- Foot of a small fitting that holds a thin wire above a model layout's deck.
- It lies flat on plywood under two 4 mm screws, 16 mm apart, with 9 mm washers. With the screws slack it must shift by at least 4 mm, square to the line between them.
- It carries an upright metal post, 8 mm across, with an M3 thread from below that takes at most 6.5 mm of screw. The post stands behind the screws, clear of their washers.
- Load: fingers turning a clamp screw on the post.
- Room on the deck: 40 x 50 mm.
- One a year.

The plate only has to lie flat and keep the post upright, so it is a 30 x 39 x 5 mm block of PETG, printed flat and solid.

Two slots, 16 mm apart, 7 mm wide and 11 mm long, take the deck screws. Along the front edge runs a lip, 3.5 mm thick and 10 mm high. With 9 mm washers kept clear of it, the plate shifts by 5 mm.

The post stands 29 mm from the front edge. Its near side is then 10 mm behind the slots, which leaves room for the washers and a screwdriver.

An M3 x 10 countersunk screw holds it from below. The countersink is 0.4 mm wider than the usual 6.3 mm, so the head lies 0.2 mm inside the sole and the plate doesn't rock. About 5.2 mm of thread enter the post.

The model, in CadQuery:

```python
"""Clamp plate. The origin is the middle of the front bottom edge."""

import cadquery as cq

M3_CLEAR = 3.4
COUNTERSINK_D = 6.3
PLATE_W, PLATE_L, PLATE_T, PLATE_R, LIP_T, LIP_H = 30, 39, 5, 1.5, 3.5, 10
SLOT_PITCH, SLOT_Y, SLOT_W, SLOT_L = 16, 9.5, 7, 11
POST_Y = 29
POST_SCREW_SINK = 0.2  # of its head under the plate's sole

plate = (
    cq.Workplane("XY")
    .box(PLATE_W, PLATE_L, PLATE_T, centered=(True, False, False))
    .union(cq.Workplane("XY").box(PLATE_W, LIP_T, LIP_H, centered=(True, False, False)))
    .edges("|Z and (<Y or >Y)")
    .fillet(PLATE_R)
    .faces(">Z")
    .edges()
    .fillet(1)
)

slots = (
    cq.Workplane("XY", origin=(0, SLOT_Y, 0))
    .rarray(SLOT_PITCH, 1, 2, 1)
    .slot2D(SLOT_L, SLOT_W, 90)
    .extrude(PLATE_T)
)

result = (
    plate.cut(slots)
    .faces("<Z")
    .workplane(origin=(0, POST_Y, 0))
    .cskHole(M3_CLEAR, COUNTERSINK_D + 2 * POST_SCREW_SINK, 90)
)
```
